We need 200,000 upper shells a year for a small rotary servo; each covers the gears, carries the output bearing and hangs the servo on a panel. Heights count from the lower shell's 19.7 x 40.2 mm rim, y from its middle: the shell, 20 x 40.5 outside, meets an 18.2 x 38.7 lip 0.8 high, four 2 mm screws on 15.2 x 35.6 with tips at 6.4, a 10 x 3 bearing at y 10.2 from 9.9 up (118 N sideways), 1.2 mm pins at y -1.2 and -10.2 ending at 10.9 and 10.7 over gear hubs at 8.3 and 9.4, a 9 mm horn hub down to 14.2, and panel grommets for 4.6 holes on 10 x 49 at height 2.5. The gear wheels to clear are 17 mm across at y 10.2 from 2.4 to 6.4, 14.6 at y -1.2 from 6.8 to 9.4, and 15.5 at y -10.2 from 0.3 to 1.9. A 15.6 x 10.2 label, 0.2 thick, lies sunk in the top at y -7.9. A rib on the output gear, 2.4 wide, out to radius 7.2 and 6.4 to 8.4 high, must stop after 90° each way at 0.304 N m, yet the shell must lift off over the bearing.

PBT-GF30 is stiff enough to hold the bearing and both pins in line, and moulding forms seat, sockets and ears in one shot.

The bearing sits in a 10 mm bore inside a 12.4 mm boss, at 118 / (10 x 3) = 3.9 MPa. Its shoulder touches only the outer ring. A turret above has a 9.6 mm well, into which the horn's hub sinks.

Two stops stand 10.4 mm apart, so the 10 mm bearing passes between them. The gear's rib meets them at about 6.2 mm radius with 304 / 6.2 = 49 N, so each is tied to the side wall and backed by a buttress.

The pin sockets are 1.21 mm with funnels, because the shell goes on blind over both pins. Their faces stop 0.1 mm above the hubs and hold the gears down. The ears are 2.5 mm thick with a rib along the middle, and their holes are slotted to the tips so grommets slide in.

The part in build123d (millimetres):

```python
"""Top case. z counts from the servo's underside; the brief's height 0, the lower shell's rim, lies at z = 24.1."""

import math
from build123d import *

WIDTH, LENGTH, HEIGHT, CORNER = 20, 40.5, 36.1, 1
DRAFT, TOP_DRAFT = 0.5, 1.5
TOP_SEAM, SHOULDER, LABEL_Z, TURRET_TOP = 24.1, 33, 35.8, 38.6
PLATEAU_FOOT = (17.9, -16.3, 19)  # width, from y, to y
PLATEAU_TOP = (17, -14.2, 18.6)
PAD = (16.4, -0.8, 18.3)
PAD_GROOVE, PAD_GROOVE_DEPTH, PIN_CAP_D = 0.8, 0.2, 4
TURRET_D = 15
TURRET_WELL_D, TURRET_WELL_Z = 9.6, 38  # the horn's hub sinks into it
LABEL_W = 15.6
LABEL_L = 10.2
LABEL_T = 0.2
LABEL_Y = -7.9
EAR_SPAN, EAR_W, EAR_Z, EAR_T = 54.2, 17.2, 26.6, 2.5
MOUNT_PITCH, MOUNT_D, MOUNT_SLOT = (10, 49), 4.6, 2.8
EAR_RIB_SPAN, EAR_RIB_W, EAR_RIB_H = 49, 2, 1
WALL = 1.2
INSIDE_R = 0.4
TOP_SKIRT = 0.85
LAP = 0.8
ROOF = LABEL_Z - WALL
ROOF_FOOT = (15.7, -15.7, 17.9)
ROOF_TOP = (14.9, -13.6, 17.6)
SCREW_PITCH, COLUMN_R = (15.2, 35.6), 1.9
SCREW_SEAT = 2.5
SCREW_L = 28
SCREW_PILOT = 1.6
LEAD_IN = 0.3
STAGE_1 = (0.3, 9, 51, 0.4, 20, 0.2)
STAGE_4 = (0.4, 16, 41, 0.2, 25, 0.07)
OUTPUT_Y = 10.2
MIDDLE_Y = OUTPUT_Y - STAGE_4[0] * (STAGE_4[1] + STAGE_4[2]) / 2
MOTOR_Y = MIDDLE_Y - STAGE_1[0] * (STAGE_1[1] + STAGE_1[2]) / 2
END_PLAY = 0.1
WHEEL_GAP = 0.5  # between gears that overlap in plan; their float and wobble take 0.32 of it at most
GEAR_1_Z, GEAR_1_FACE = 22.9, 1
GEAR_2_Z, GEAR_2_FACE = GEAR_1_Z + GEAR_1_FACE + WHEEL_GAP, 1.6
GEAR_3_Z, GEAR_3_FACE, GEAR_3_PINION_H = GEAR_2_Z + GEAR_2_FACE + WHEEL_GAP, 2.6, 4.4
GEAR_3_H = GEAR_3_PINION_H + GEAR_3_FACE
GEAR_2_H = GEAR_3_Z + GEAR_3_H - GEAR_2_Z
GEAR_3_HUB_H = 5.9
PIN_D = 1.2
LONG_PIN_Z, LONG_PIN_L = 21, 14
SHORT_PIN_Z, SHORT_PIN_L = 25.2, 9.6
PIN_SOCKET, PIN_END_PLAY = PIN_D + 0.01, 0.2  # the top case slips over the pins
PIN_BOSS_D = 3.2
END_BOSS_D = 2.6  # the short pin's upper socket is slim, since gear 3's teeth pass beside it
OUTPUT_Z = GEAR_3_Z
OUTPUT_FACE = 4
BEARING_BORE, BEARING_D, BEARING_W, BEARING_Z = 6, 10, 3, GEAR_3_Z + GEAR_3_H + WHEEL_GAP  # MR106ZZ
STOP_RIB_W = 2.4
STOP_X, STOP_T, STOP_BUTTRESS, STOP_GAP = BEARING_D / 2 + 0.2, 1.2, 3.6, 0.4  # in the top case; the bearing passes between them
ON_FOOT = (Align.CENTER, Align.CENTER, Align.MIN)
LEAN = math.tan(math.radians(DRAFT))
CORNERS = [(i * SCREW_PITCH[0] / 2, j * SCREW_PITCH[1] / 2) for i in (-1, 1) for j in (-1, 1)]


def outline(z, inset=0):
    """The case's plan at height z, set in from its outside."""
    with BuildSketch(Plane.XY.offset(z)) as plan:
        RectangleRounded(WIDTH - 2 * inset, LENGTH - 2 * inset, max(CORNER - inset, 0.4))
    return plan.sketch


def corner_blocks(z, radius):
    """Four blocks that stand this radius inside the screws and run out past the case's corners."""
    reach = 4
    with BuildSketch(Plane.XY.offset(z)) as plan:
        with GridLocations(SCREW_PITCH[0] + reach, SCREW_PITCH[1] + reach, 2, 2):
            RectangleRounded(reach + 2 * radius, reach + 2 * radius, radius)
    return plan.sketch


def room(z, inset=0, column=COLUMN_R):
    """The plan inside the walls, between the screw columns."""
    with BuildSketch(Plane.XY.offset(z)) as plan:
        Rectangle(WIDTH - 2 * (WALL + inset), LENGTH - 2 * (WALL + inset))
        add(corner_blocks(0, column + inset), mode=Mode.SUBTRACT)
        fillet([v for v in plan.vertices() if abs(v.X) > WIDTH / 2 - WALL - inset - 0.01 or abs(v.Y) > LENGTH / 2 - WALL - inset - 0.01], INSIDE_R)
    return plan.sketch


def panel(z, size, radius):
    width, start, end = size
    with BuildSketch(Plane.XY.offset(z)) as plan:
        with Locations((0, (start + end) / 2)):
            RectangleRounded(width, end - start, radius)
    return plan.sketch


def turned(points, x=0, y=0, mode=Mode.ADD):
    """Revolves a half section about the upright through x, y. Its corners are (diameter, z) or (diameter, z, rounding)."""
    with BuildSketch(Plane.XZ.shift_origin((x, 0, 0)).offset(-y)) as half:
        Polygon(*[(p[0] / 2, p[1]) for p in points], align=None)
        for d, z, radius in (p for p in points if len(p) == 3):
            fillet(half.vertices().sort_by_distance((d / 2, z, 0))[0], radius)
    return revolve(half.sketch, Axis((x, y, 0), (0, 0, 1)), mode=mode)


def bore(d, mouth, bottom, x=0, y=0, lead=LEAD_IN, narrowing=0):
    """A hole from height mouth to height bottom, with a lead-in chamfer."""
    inward = math.copysign(lead, bottom - mouth)
    turned([(0, mouth), (d + 2 * lead, mouth), (d, mouth + inward), (d - narrowing, bottom), (0, bottom)], x, y, Mode.SUBTRACT)


under_shoulder, ear_top = SHOULDER - WALL, EAR_Z + EAR_T
with BuildPart() as case:
    extrude(outline(TOP_SEAM), EAR_Z - TOP_SEAM)
    extrude(outline(EAR_Z), SHOULDER - EAR_Z, taper=TOP_DRAFT)
    fillet(case.edges().group_by(Axis.Z)[-1], 0.5)
    loft([panel(SHOULDER, PLATEAU_FOOT, 0.8), panel(LABEL_Z, PLATEAU_TOP, 0.8)], ruled=True)
    fillet(case.edges().group_by(Axis.Z)[-1], 0.25)
    # Pad round the turret, parted from the label's pad by a groove that runs round the cap of the middle pin
    extrude(panel(LABEL_Z, PAD, 0.8), HEIGHT - LABEL_Z)
    with BuildSketch(Plane.XY.offset(LABEL_Z - PAD_GROOVE_DEPTH)):
        with Locations((0, PAD[1] - PAD_GROOVE / 2)):
            Rectangle(WIDTH, PAD_GROOVE)
        with Locations((0, MIDDLE_Y)):
            Circle(PIN_CAP_D / 2 + PAD_GROOVE)
            Circle(PIN_CAP_D / 2, mode=Mode.SUBTRACT)
        with Locations((0, PAD[1] - PAD_GROOVE)):
            Rectangle(WIDTH, PIN_CAP_D, align=(Align.CENTER, Align.MAX), mode=Mode.SUBTRACT)
    extrude(amount=1, mode=Mode.SUBTRACT)
    with Locations((0, MIDDLE_Y, LABEL_Z)):
        Cylinder(PIN_CAP_D / 2, 1, align=ON_FOOT, mode=Mode.SUBTRACT)
    with Locations((0, LABEL_Y, LABEL_Z)):
        Box(LABEL_W + 0.2, LABEL_L + 0.2, 2 * LABEL_T, mode=Mode.SUBTRACT)
    with BuildSketch(Plane.XY.offset(HEIGHT)):
        with Locations((0, OUTPUT_Y)):
            Circle(TURRET_D / 2)
    extrude(amount=TURRET_TOP - HEIGHT, taper=1)
    fillet(case.edges().group_by(Axis.Z)[-1], 0.3)

    # Ears, with a rib between each pair of slotted holes
    with BuildSketch(Plane.XY.offset(EAR_Z)):
        RectangleRounded(EAR_W, EAR_SPAN, 0.8)
    extrude(amount=EAR_T, taper=1)
    with BuildSketch(Plane.XY.offset(EAR_Z)):
        with GridLocations(*MOUNT_PITCH, 2, 2):
            Circle(MOUNT_D / 2)
        with GridLocations(MOUNT_PITCH[0], EAR_SPAN, 2, 2):
            Rectangle(MOUNT_SLOT, EAR_SPAN - MOUNT_PITCH[1])
    extrude(amount=EAR_T, mode=Mode.SUBTRACT)
    with BuildSketch(Plane.XY.offset(ear_top)):
        SlotOverall(EAR_RIB_SPAN, EAR_RIB_W, rotation=90)
    extrude(amount=EAR_RIB_H, taper=5)
    rib_tops = case.faces().filter_by(Plane.XY).filter_by_position(Axis.Z, ear_top + EAR_RIB_H / 2, SHOULDER - 1)
    fillet([e for e in rib_tops.edges() if abs(e.center().Y) > LENGTH / 2], 0.4)

    # Gear room, with the rebate for the middle case's lip
    extrude(outline(TOP_SEAM, TOP_SKIRT), LAP, mode=Mode.SUBTRACT)
    with BuildPart(mode=Mode.SUBTRACT) as gear_room:
        loft([room(TOP_SEAM + LAP), room(under_shoulder, LEAN * (under_shoulder - TOP_SEAM))], ruled=True)
        fillet(gear_room.edges().group_by(Axis.Z)[-1], INSIDE_R - 0.1)
    with BuildPart(mode=Mode.SUBTRACT) as attic:
        loft([panel(under_shoulder, ROOF_FOOT, 0.6), panel(ROOF, ROOF_TOP, 0.6)], ruled=True)
        fillet(attic.edges().group_by(Axis.Z)[-1], INSIDE_R)
        extrude(corner_blocks(under_shoulder, COLUMN_R + INSIDE_R), ROOF - under_shoulder, mode=Mode.SUBTRACT)
    for x, y in CORNERS:
        bore(SCREW_PILOT, TOP_SEAM + LAP, SCREW_SEAT + SCREW_L + 0.8, x, y, lead=0.2)

    # Sockets for the gear pins; their faces hold the gears down
    for y, boss, hub, top in ((MIDDLE_Y, PIN_BOSS_D, GEAR_3_Z + GEAR_3_HUB_H, LONG_PIN_Z + LONG_PIN_L),
                              (MOTOR_Y, END_BOSS_D, GEAR_2_Z + GEAR_2_H, SHORT_PIN_Z + SHORT_PIN_L)):
        turned([(0, hub + END_PLAY), (boss, hub + END_PLAY), (boss + 0.8, ROOF), (0, ROOF)], y=y)
        bore(PIN_SOCKET, hub + END_PLAY, top + PIN_END_PLAY, y=y, lead=0.25)

    # End stops for the output gear's rib, each tied to the wall and backed by a buttress
    stop_z, stop_y = OUTPUT_Z + OUTPUT_FACE + STOP_GAP, OUTPUT_Y - STOP_RIB_W / 2
    for low, high, span in ((stop_z, SHOULDER, PLATEAU_FOOT[0] - 0.2), (SHOULDER, ROOF, ROOF_FOOT[0])):
        with BuildSketch(Plane.XY.offset(low)):
            with Locations((STOP_X, stop_y)):
                Rectangle(span / 2 - STOP_X, STOP_T, align=(Align.MIN, Align.MAX))
                Rectangle(STOP_T, STOP_BUTTRESS, align=(Align.MIN, Align.MAX))
            mirror(about=Plane.YZ)
        extrude(amount=high - low, dir=(0, 0, 1))

    # Bearing seat; its shoulder bears on the outer ring only
    seat_top, shaft_hole = BEARING_Z + BEARING_W, BEARING_BORE + 0.4
    turned([(0, BEARING_Z), (BEARING_D + 2 * WALL, BEARING_Z), (BEARING_D + 2 * WALL + 0.4, ROOF), (0, ROOF)], y=OUTPUT_Y)
    bore(BEARING_D, BEARING_Z, seat_top, y=OUTPUT_Y)
    turned([(0, seat_top), (BEARING_D - 1.2, seat_top), (BEARING_D - 1.4, seat_top + 0.2), (shaft_hole, seat_top + 0.2), (shaft_hole, TURRET_WELL_Z),
            (TURRET_WELL_D, TURRET_WELL_Z), (TURRET_WELL_D + 0.2, TURRET_TOP), (0, TURRET_TOP)], y=OUTPUT_Y, mode=Mode.SUBTRACT)

result = case.part
```
